Under our drone the payload floats on soft gel mounts. In a hard landing something must stop it before the gel tears. Design that stop. There are four corners, so 400 a year.

At each corner a 10 mm round post stands upright on a flat bar; take the bar's top as datum. The payload's carrier is a plate 6 thick with a 20 mm hole round the post and 4.5 mm of metal round the hole. At rest its underside is at 20. It must move freely for 4 mm down and 4 mm to any side, then be caught softly. With 10 kg it already sinks 2 mm. Allow for 530 N downward at one corner, an estimate still to be tested.

The bar is widened to 27 mm round the post. Expect rain, sun and frost. The part should go on before the bar is bolted up and need nothing to hold it.

One rubber sleeve on the post can stop both movements. Its lower part is 27 across and 16 high, so the carrier lands on it after 4 mm. Above that a neck, 11.7 across at its foot and 11.5 at its top, runs up through the 20 mm hole. The post stretches it by about 0.25, and it then leaves 4 mm all round. A neck 12.4 across at its foot would leave only 3.7 mm there, 0.3 short of the 4 asked for. It ends at 28, above the carrier's top face at 26, so metal never meets the post.

At 530 N the carrier presses on a ring between 20 and 26.4 across, about 233 mm²: 2.3 MPa, which solid rubber can take for a moment.

The bore is 9.7 on a 10 mm post, so the sleeve grips by itself and stands on the bar. I mould it in EPDM, which stands weather and frost. Both outer faces taper slightly toward the top, so it draws from a simple cavity with a core pin.

CAD program (build123d, mm):

```python
"""Snubber. It grips its post and stands on the bar; its cones draw from the mould."""

from build123d import *

POST_D = 10
BUFFER_H = 20
SNUBBER_D = 27
SNUBBER_NECK_D = 11.5  # at its top, as moulded; the post stretches it by 0.25
SNUBBER_L = 28
SNUBBER_GAP = 4
SNUBBER_GRIP = 0.3


def turned(*profile):
    """A solid of revolution about z from points (radius, z)."""
    with BuildPart() as solid:
        with BuildSketch(Plane.XZ):
            Polygon(*profile, align=None)
        revolve()
    return solid.part


bore, r, neck, shoulder = (POST_D - SNUBBER_GRIP) / 2, SNUBBER_D / 2, SNUBBER_NECK_D / 2, BUFFER_H - SNUBBER_GAP

result = turned((bore, 0), (r, 0), (r - 0.3, shoulder), (neck + 0.1, shoulder), (neck, SNUBBER_L), (bore, SNUBBER_L))
```
